This piece carries one track of a 0.5 kg toy robot on the side of its body. Measured from its lower front pin, with y up and x to the rear, it takes five parallel pins at (0, 0), (8, 0), (0, 8), (0, 16) and (0, 24) mm. The pins at 8 and 16 up come from the body, and the other three lead outward to the track frame and a brace. Each pin is 4.8 mm with ribs of 4.93, a 6.0 mm collar reaching 0.7 mm into the piece, and 5.15 mm lips that spring out 7.1 mm from the collar's middle. Body and track frame leave a gap of 8.2 mm. The floor pushes up with 2.5 N, 24 mm outboard of the piece's middle, and the chain pulls on the brace with about 3 N. A child fits it by hand, indoors; we need 100,000 a year.

Five pins on an 8 mm grid give an L: four holes up, one to the rear. It is 7.8 mm thick, which leaves 8.2 − 7.8 = 0.4 mm in all, or 0.2 mm to each neighbour.

The holes are 4.85 mm, so a 4.8 mm pin slides and its 4.93 mm ribs grip. Counterbores of 6.2 × 0.8 mm at both faces take a collar or let the lips open.

The outboard load bends the upright leg by 2.5 × 24 = 60 N mm. At a hole, 2.55 mm of the 7.4 mm width is left, over 6.2 mm between the counterbores: 60 / (2.55 × 6.2² / 6) = 3.7 MPa, low for ABS.

It is injection moulded, parted at mid-thickness. Solid plastic would sink, so pockets from both faces leave 1.1 mm side walls, a 1.2 mm web and a ring round each hole.

The model, in FreeCAD:

```python
"""Corner beam."""

import math
import FreeCAD as App
import Part
from FreeCAD import Vector

PITCH = 8.0
DRAFT = 0.6  # degrees
BEAM_W = 7.4
BEAM_T = 7.8
BEAM_WEB = 1.2
BEAM_POCKET = 5.2
BEAM_RING = 6.7
HOLE_D = 4.85
SEAT_D = 6.2  # counterbore for a pin's collar or lip
SEAT_H = 0.8
LEAN = math.tan(math.radians(DRAFT))
CORNER_R = 0.001  # inner corner at mid-thickness, practically sharp; the draft widens it
Z_AXIS = Vector(0, 0, 1)


def row(count):
    return [(0, k * PITCH) for k in range(count)]


def outline(holes, z):
    """The beam's drafted outline at height z, round at its ends and corners."""
    r = BEAM_W / 2 - z * LEAN
    c = BEAM_W / 2 + CORNER_R
    x, y = holes[0][0], holes[-1][1]
    diagonal = math.sqrt(0.5)
    q = c - (c - r) * diagonal

    def line(a, b):
        return Part.LineSegment(Vector(*a, z), Vector(*b, z)).toShape()

    def arc(a, b, c):
        return Part.Arc(Vector(*a, z), Vector(*b, z), Vector(*c, z)).toShape()

    return Part.Wire([
        line((0, -r), (x, -r)),
        arc((x, -r), (x + r, 0), (x, r)),
        line((x, r), (c, r)),
        arc((c, r), (q, q), (r, c)),
        line((r, c), (r, y)),
        arc((r, y), (0, y + r), (-r, y)),
        line((-r, y), (-r, 0)),
        arc((-r, 0), (-r * diagonal, -r * diagonal), (0, -r)),
    ])


def pin_hole():
    """Upper half of a pin hole, counterbored at its end."""
    seat = BEAM_T / 2 - SEAT_H
    bore = Part.makeCone(HOLE_D / 2, HOLE_D / 2 + seat * LEAN, seat)
    collar = Part.makeCone(SEAT_D / 2, SEAT_D / 2 + 2 * SEAT_H * LEAN, 2 * SEAT_H, Vector(0, 0, seat))
    return bore.fuse(collar)


def trough(length):
    """A drafted pocket along +X, from the beam's face down to its web."""
    top, floor = BEAM_T / 2, BEAM_WEB / 2
    wide = BEAM_POCKET / 2
    narrow = wide - (top - floor) * LEAN
    section = Part.makePolygon([
        Vector(0, -narrow, floor),
        Vector(0, narrow, floor),
        Vector(0, wide, top),
        Vector(0, -wide, top),
        Vector(0, -narrow, floor),
    ])
    return Part.Face(section).extrude(Vector(length, 0, 0))


def beam_pockets(holes):
    """Cores a beam between its holes, down to a middle web."""
    deep = BEAM_T / 2 - SEAT_H
    pocket = trough(holes[0][0]).fuse(trough(holes[-1][1]).rotated(Vector(), Z_AXIS, 90)).removeSplitter()
    ring = (BEAM_RING + 0.1) / 2
    for x, y in holes:
        pocket = pocket.cut(Part.makeCone(ring, ring - deep * LEAN, deep, Vector(x, y, 0)))
    return pocket


def make_corner_beam():
    holes = [(PITCH, 0), *row(4)]
    half = Part.makeLoft([outline(holes, 0), outline(holes, BEAM_T / 2)], True, True)
    half = half.cut(beam_pockets(holes))
    # each hole's seam points into a pocket, so that the counterbore walls stay whole
    for (x, y), angle in zip(holes, (180, 0, -90, -90, -90)):
        half = half.cut(pin_hole().rotated(Vector(), Z_AXIS, angle).translated(Vector(x, y, 0)))
    half = half.removeSplitter()
    return half.fuse(half.mirror(Vector(), Z_AXIS)).removeSplitter()


result = make_corner_beam()
Part.show(result)
```
